Two links side by side hold down the arm of a lever clamp, 6,000 links a year. Each turns on two steel pins of 8.96 mm, 27 mm apart, and carries 998 N of tension at the highest air pressure.

Along each pin there is 2.8 mm between the face of the middle piece and the circlip, and the link must stay free in it.

Two neighbours limit the outline. Below the lower pin, a foot lies 11.5 mm from the pin's centre. With the clamp open, another pin comes to 15.0 mm from the line between the link's two holes, about halfway along; its circlip reaches 7.6 mm from its own centre and may turn to any angle.

The links swing about 31° at each clamping, with grease on the pins and coolant mist around.

A flat part with two holes, needed 6,000 times a year, suits a compound die: one stroke blanks and pierces it from 2.5 mm C45. That thickness leaves 0.3 mm of play in the 2.8 mm gap.

The eyes are 16 mm across. The metal beside each hole is then about 3.5 mm wide, more than the thickness, so it pierces cleanly. Across an eye the tension gives 998 N/(7 × 2.5 mm²) = 57 MPa. The eye stays 3.5 mm above the foot.

The shank narrows to 13 mm. At 16 mm it would come to 7 mm from the neighbouring pin's centre and touch a turned circlip; at 13 mm it clears by 0.9 mm.

Pierced holes are too rough for a pivot, so they are reamed. Barrel plating with nickel also coats the holes, and they are reamed to 9.02 mm to finish at 9 mm.

The model, in build123d:

```python
"""Link. The lower pin lies on the z axis, the upper one toward +y; the outer face has the rolled edge of a stamping."""

from build123d import *

EDGE = 0.3  # broken edges and lead-ins of holes
LINK_PINS = 27
PIN_D = 9
LINK_T = 2.5
LINK_EYE_D = 16
LINK_SHANK = 13
LINK_BLEND = 6
LINK_ROLL = 0.4
LINK_HOLE_D = PIN_D + 0.02  # reamed over size by what the nickel takes


def turned(profile):
    """The half section of a round piece, from its (radius, z) corners."""
    with BuildSketch(Plane.XZ) as half:
        with BuildLine():
            Polyline(*profile, close=True)
        make_face()
    return half.sketch


def pin_hole(length, diameter=PIN_D):
    """The half section of a reamed pivot hole, chamfered at both mouths."""
    r, z = diameter / 2, length / 2
    return turned([(0, -z), (r + EDGE, -z), (r, EDGE - z), (r, z - EDGE), (r + EDGE, z), (0, z)])


def link_outline():
    with BuildSketch() as outline:
        Rectangle(LINK_SHANK, LINK_PINS, align=(Align.CENTER, Align.MIN))
        with Locations((0, 0), (0, LINK_PINS)):
            Circle(LINK_EYE_D / 2)
        fillet([v for v in outline.vertices() if abs(abs(v.X) - LINK_SHANK / 2) < 1e-3 and 0 < v.Y < LINK_PINS], LINK_BLEND)
    return outline.sketch


with BuildPart() as link:
    extrude(link_outline(), LINK_T)
    fillet(link.faces().sort_by(Axis.Z)[-1].edges(), LINK_ROLL)
    for y in (0, LINK_PINS):
        revolve(Pos(0, y, LINK_T / 2) * pin_hole(LINK_T, LINK_HOLE_D), Axis((0, y, 0), (0, 0, 1)), mode=Mode.SUBTRACT)

result = link.part
```
